A robot's cables pass down through a hollow reducer shaft that spins at up to 5,100 rpm. Please design the guard between them.

Measure from its seat, a recess 50 mm in diameter and 2.5 mm deep in the part below the reducer, round that part's 46 mm cable bore. The reducer's output face closes the recess 3 mm above the seat. Around the guard turn the shaft, with a 29 mm bore and its lower end 3.5 mm up, and above it a pulley with a 28 mm bore, whose top is 55.5 mm up.

Inside hangs a bundle of nine cables and air tubes, 17.1 mm across, lightly greased. It twists by 150° each way with the arm, and the guard stands still relative to the lower arm. Cables are threaded through one after another, plugs included. 150 a year.

Cables rub on this part for its whole life, so it is acetal, which is slippery and needs no coating. At 150 a year it is turned from rod and parted off.

The tube is 26 mm outside. That leaves 1 mm all round in the pulley and 1.5 mm in the shaft. With a 1.5 mm wall the bore is 23 mm, so the 17.1 mm bundle has almost 3 mm all round to twist in.

It is 59.5 mm long and ends 4 mm above the pulley, so no cable can touch a turning edge. The edges that the cables meet are rounded: 2 mm at the bottom, where the bundle runs on down the wider 46 mm bore and can lean on the edge as it twists, and 0.8 mm at the top.

A flange 49.9 mm in diameter and 2.8 mm thick centres it in the recess. The reducer's face traps it there with 0.2 mm of play, so it needs no screws and stays at least 0.5 mm below the spinning shaft.

The model, in FreeCAD:

```python
"""Elbow sleeve."""

import math
import FreeCAD as App
import Part
from FreeCAD import Vector

LEAD_IN = 0.5

PULLEY_FLANGE = 4
BELT_WIDTH = 9
REDUCER_DROP, REDUCER_BORE = 22, 29  # long size 25
SEAL_SPIGOT = 6
SLEEVE_FLANGE, SLEEVE_FLANGE_H, SLEEVE_SEAT, SLEEVE_GAP, SLEEVE_WALL = 50, 2.8, 2.5, 3, 1.5
PULLEY_LEVEL = 22


def pulley_height():
    return BELT_WIDTH + 2 + PULLEY_FLANGE


def half_section(outline):
    """A turned section from square (diameter, z) corners; a third value is a chamfer, or a radius if negative."""
    corners = [Vector(p[0] / 2, 0, p[1]) for p in outline]
    edges = []
    first = last = None
    for i, p in enumerate(outline):
        corner = corners[i]
        size = abs(p[2]) if len(p) == 3 else 0
        back = (corners[i - 1] - corner).normalize() * size
        ahead = (corners[(i + 1) % len(corners)] - corner).normalize() * size
        start, end = corner + back, corner + ahead
        if last is None:
            first = start
        else:
            edges.append(Part.LineSegment(last, start).toShape())
        if len(p) == 3:
            if p[2] > 0:
                edges.append(Part.LineSegment(start, end).toShape())
            else:
                middle = corner + (back + ahead) * (1 - math.sqrt(0.5))
                edges.append(Part.Arc(start, middle, end).toShape())
        last = end
    edges.append(Part.LineSegment(last, first).toShape())
    return Part.Face(Part.Wire(edges))


def sleeve_length():
    return REDUCER_DROP - SEAL_SPIGOT + SLEEVE_SEAT + PULLEY_LEVEL + pulley_height() + 4


def sleeve_section():
    """The guard that keeps the cables off the reducer's spinning shaft."""
    outside, top = REDUCER_BORE - SLEEVE_GAP, sleeve_length()
    inside, flange = outside - 2 * SLEEVE_WALL, SLEEVE_FLANGE - 0.1
    return half_section([(inside, 0, -2), (flange, 0, LEAD_IN), (flange, SLEEVE_FLANGE_H), (outside, SLEEVE_FLANGE_H), (outside, top), (inside, top, -0.8)])


sleeve = sleeve_section().revolve(Vector(0, 0, 0), Vector(0, 0, 1), 360)

result = sleeve
Part.show(result)
```
